- One sheet of the 125 mm long iron core in a servo motor's rotor, turning at up to 5,000 rpm and passing 43.5 Nm to the shaft.
- Datum: the shaft axis.
- Shaft 38 mm, pressed. Parallel key 10 wide, its top 22 mm from the axis, midway between two magnets.
- Eight magnets round the outside, inner face on 75 mm diameter, 3 mm thick, 24 mm wide, glued; they need even spacing.
- Four M4 clamping rods on a 57 mm circle, at 45° to the key.
- Flux per pole about 2.4 mWb. It hardly changes as the rotor turns.
- Low inertia is wanted.
- A full core for each of 1,500 motors a year.

Since the flux in the rotor is nearly steady, its iron loss is small and thin premium sheet would buy little. 0.5 mm M400-50A needs 250 sheets a core, or 375,000 a year, which pays for a progressive stamping die.

Eight lugs, 4 mm wide and 0.6 mm high, stand between the magnets and set their spacing to within about 0.5 mm while the glue cures.

Eight 10 mm holes take 0.6 kg out of the core. They sit behind the middles of the magnets, where the flux parts to both sides and the back iron carries least. Between magnets, at the rod holes, 14.3 mm of iron carries half the flux: 1.2 mWb / (0.125 x 0.0143) = 0.67 T.

The bore is 0.04 mm under the shaft, for centring; the key takes the torque. The rod holes are only 4.2 mm, so the rods bed against the iron instead of bowing outward at speed.

The part in CadQuery (millimetres):

```python
"""Rotor lamination."""

from math import cos, radians, sin
import cadquery as cq

ROTOR_SHEET = 0.5
POLES = 8
CORE_D = 75
CORE_BORE, CORE_PRESS, VENT_D, VENT_CIRCLE, LUG_W, LUG_H = 38, 0.04, 10, 57, 4, 0.6
ROTOR_KEY, ROTOR_KEY_DEPTH = (10, 8, 110), 5                     # DIN 6885 A
ROTOR_TIE_HOLE = 4.2


def polar(r, angle):
    return r * cos(radians(angle)), r * sin(radians(angle))


def circle_of(d, count, start=0):
    return [polar(d / 2, start + 360 * k / count) for k in range(count)]


KEYWAY_TOP = CORE_BORE / 2 - ROTOR_KEY_DEPTH + ROTOR_KEY[1] + 0.3
VENTS = circle_of(VENT_CIRCLE, POLES, 180 / POLES)
ROTOR_TIES = circle_of(VENT_CIRCLE, 4, 45)

lamination = (
    cq.Workplane("XY")
    .circle(CORE_D / 2)
    .circle((CORE_BORE - CORE_PRESS) / 2)
    .extrude(ROTOR_SHEET)
    .polarArray(CORE_D / 2, 0, 360, POLES)      # lugs that space the magnets
    .rect(2 * LUG_H, LUG_W)
    .extrude(ROTOR_SHEET)
    .pushPoints([(0, KEYWAY_TOP / 2)])
    .rect(ROTOR_KEY[0], KEYWAY_TOP)
    .cutBlind(ROTOR_SHEET)
    .pushPoints(VENTS)
    .circle(VENT_D / 2)
    .cutBlind(ROTOR_SHEET)
    .pushPoints(ROTOR_TIES)
    .circle(ROTOR_TIE_HOLE / 2)
    .cutBlind(ROTOR_SHEET)
)

result = lamination
```
